A jib arm turns on two pins, and this is the one at the bottom. It goes in from below and must come out again for service.

Measured from the underside of the fixed plate:
- The plate is 12 mm thick, with a 35 mm bore and four tapped M10 holes on a 66 mm circle, at 45° to the arm's straight-ahead line.
- Above it come a 2 mm spacer and a spherical roller bearing, 35 x 72 x 23.
- The bearing pushes sideways with 15 kN. The arm's weight goes through the spacer into the plate.
- Ribs stand 71 mm to each side of the axis below the plate.
- The bearing is greased from below through an M6 nipple.
- Slow swinging by hand, dusty hall. 150 a year.

The load acts at the bearing's middle, 25.5 mm above the flange. The shank only slides in the plate, so I let the flange hold the whole moment. That makes 15,000 x 25.5 = 383 N m at most, and on a 35 mm shank about 91 MPa, still easy for C45.

I turn shank and flange in one piece. The shank is 34.98 mm, so it slides through plate, spacer and bearing by hand, and it ends level with the bearing's top, 37 mm up. A 1 mm chamfer leads it in.

The flange is 90 mm across and 10 thick. It covers the screw circle and stays well inside the ribs. Four 11 mm holes take the M10 screws.

Grease needs a way past a solid pin, so a 5 mm hole runs right through the axis and opens above the bearing. Its lower end is tapped M6, 10 deep, for the nipple.

The part in build123d (millimetres):

```python
"""Lower pin, drawn upside down: z = 0 is the plate's underside, and z points down, so the shank runs toward -z."""

import math
from build123d import *

SECTOR_T = 12
PIN_D, PIN_FLANGE, PIN_FLANGE_T, PIN_PCD = 35, 90, 10, 66
ROLLER_W = 23
HUB_GAP = 2


def polar(r, angle):
    return r * math.cos(math.radians(angle)), r * math.sin(math.radians(angle))


PIN_SCREWS = [polar(PIN_PCD / 2, 45 + 90 * k) for k in range(4)]


def turned(*profile):
    """A solid of revolution about z from its (r, z) corners."""
    with BuildPart() as part:
        with BuildSketch(Plane.XZ):
            Polygon(*profile, align=None)
        revolve(axis=Axis.Z)
    return part.part


plate = SECTOR_T

r, tip, flange = PIN_D / 2 - 0.01, -(plate + HUB_GAP + ROLLER_W), PIN_FLANGE / 2
with BuildPart() as part:
    add(turned((0, tip), (r - 1, tip), (r, tip + 1), (r, 0), (flange, 0), (flange, PIN_FLANGE_T - 1), (flange - 1, PIN_FLANGE_T), (0, PIN_FLANGE_T)))
    with Locations(*[(x, y, PIN_FLANGE_T) for x, y in PIN_SCREWS]):
        Hole(5.5)
    with Locations((0, 0, PIN_FLANGE_T)):
        CounterBoreHole(2.5, 3, 10)  # M6 for the nipple

result = part.part
```
